The speed selector of a power broom swings fore and aft on an 8 mm pivot, and this fixed plate beside it holds it in each speed. The pivot is the datum. The selector carries a 5 mm pin at 95 mm radius, which a spring pushes 3.2 mm sideways into the plate. The speeds lie at -24, -19, 0, 5, 10, 15, 20 and 25 degrees from upright, plus being forwards. The plate is to be welded into a 92 mm long slot in a level 3 mm panel whose top is 55 mm above the pivot; it is lowered in from above. A cover leaves 120 mm above the pivot. A shove on the knob loads the pin with 200 N. Yearly need: 1,500, for outdoor use.

Eight plain holes hold the speeds. At 95 mm radius, 5 degrees is 8.3 mm, so 5.5 mm holes leave 2.8 mm of metal between neighbours and give the pin 0.5 mm of play to drop in.

The plate is 4 mm thick, more than the pin's 3.2 mm reach, so the pin does not come through. Its 200 N presses on 5 x 3.2 mm, about 12 MPa, and S235 is ample.

The shape is a fan. It is 32 mm wide at its foot and about 84 mm at the panel, so it drops into the 92 mm slot from above. The top lies 103 mm above the pivot, under the cover.

The outline and the 8.2 mm pivot hole are laser cut, and the eight holes are drilled in a jig. Zinc plating follows welding.

The part in FreeCAD (millimetres):

```python
"""Gate."""

import FreeCAD as App
import Part
from FreeCAD import Vector
from math import cos, radians, sin


def polar(r, angle):
    return r * cos(radians(angle)), r * sin(radians(angle))


GATE_T = 4
GATE_R = 95
GATE_ANGLES = (-24, -19, 0, 5, 10, 15, 20, 25)
GATE_HOLE = 5.5

X = Vector(1, 0, 0)

outline = [(-16, -16), (16, -16), *(polar(GATE_R + 10, 90 + a) for a in (-31, -10, 10, 32))]

wire = Part.makePolygon([Vector(0, y, z) for y, z in outline + outline[:1]])
plate = Part.Face(wire).extrude(X * GATE_T)
corners = [e for e in plate.Edges if abs(e.tangentAt(e.FirstParameter).x) > 0.99]
plate = plate.makeFillet(6, corners)

pivot = Part.makeCylinder(8.2 / 2, GATE_T, Vector(0, 0, 0), X)
holes = [
    Part.makeCylinder(GATE_HOLE / 2, GATE_T, Vector(0, *polar(GATE_R, 90 + a)), X)
    for a in GATE_ANGLES
]

result = plate.cut([pivot] + holes)
Part.show(result)
```
